We need a clip that holds a thruster's cable under a side bar of an underwater vehicle. The bar is an aluminium tube, Ø10 with a 1.5 mm wall, and has a Ø4 hole through the wall of its underside. The cable is Ø3.5 with a polyurethane jacket. It runs parallel to the bar, 10.5 mm below the bar's axis, and should be free to slide a little lengthways.

Fitters push the clip on by hand from below, without reaching into the tube. When a thruster is changed, the cable comes out and goes back in by hand, and the clip stays on the bar. Along the bar, the straight part ends 6.7 mm from the hole's centre on one side. There is salt water, sand and the odd snagged rope. Each vehicle has eight: four hang under the two upper bars, and four stand upside down on the two lower bars, whose holes are on top. That makes 16,000 a year.

Both joints are snaps, so the material must bend often and not soak up water: acetal. Moulded at 16,000 a year, the clip is one profile, 5.8 mm long, and parts at its middle plane without side cores.

Upward, a barbed arrow goes through the Ø4 hole. Its wings spring out to 4.7 mm inside the tube. A Ø3.8 peg fills the hole and takes side loads, so the thin arrow only holds the clip up. The body saddles the tube, which stops it turning.

Downward, two jaws 1.3 mm thick form a funnel that narrows to 2.8 mm. The cable pushes each jaw out 0.35 mm; over 6.1 mm of length the strain is 1.5 × 1.3 × 0.35 / 6.1² = 1.8%, which acetal takes repeatedly. Behind the throat the pocket is 6.4 mm wide, so the cable lies loose and can slide.

The part in build123d (millimetres):

```python
"""Cable clip. About the rail, hanging toward -y."""

from build123d import *

RAIL_D = 10
CLIP_HOLE = 4


def outline(points, plane=Plane.XY):
    """A sketch through the points (u, v). A third number is the radius of the arc that ends there, positive if it turns left."""
    with BuildSketch(plane) as sketch:
        with BuildLine():
            for a, b in zip(points, [*points[1:], points[0]]):
                if len(b) > 2:
                    RadiusArc(a[:2], b[:2], -b[2] * (1 + 1e-12))
                else:
                    Line(a[:2], b[:2])
        make_face()
    return sketch.sketch


def both_sides(points):
    """An outline that is symmetric in u, from its right half."""
    return [*points, *((-u, v) for u, v in reversed(points) if u)]


CLIP_BODY = both_sides([(4.5, -16), (4.5, -3.4)])
CLIP_JAWS = both_sides([(3.2, -16), (1.4, -14), (1.4, -13.3), (3.2, -12.7), (3.2, -7.2)])
CLIP_ARROW = both_sides([(0.6, -4.5), (0.6, 0.9), (1.6, -2.55), (2.35, -2.35), (0.9, 2.6), (0, 3.1)])

with BuildPart() as clip:
    with BuildSketch():
        add(outline(CLIP_BODY))
        Circle(RAIL_D / 2, mode=Mode.SUBTRACT)
        add(outline(CLIP_JAWS), mode=Mode.SUBTRACT)
    extrude(amount=2.9, both=True)
    add(Solid.make_cylinder(CLIP_HOLE / 2 - 0.1, 1.7, Plane((0, -5.4, 0), z_dir=(0, 1, 0))))
    extrude(outline(CLIP_ARROW), amount=0.9, both=True)  # its wings spring open inside the tube

result = clip.part
```
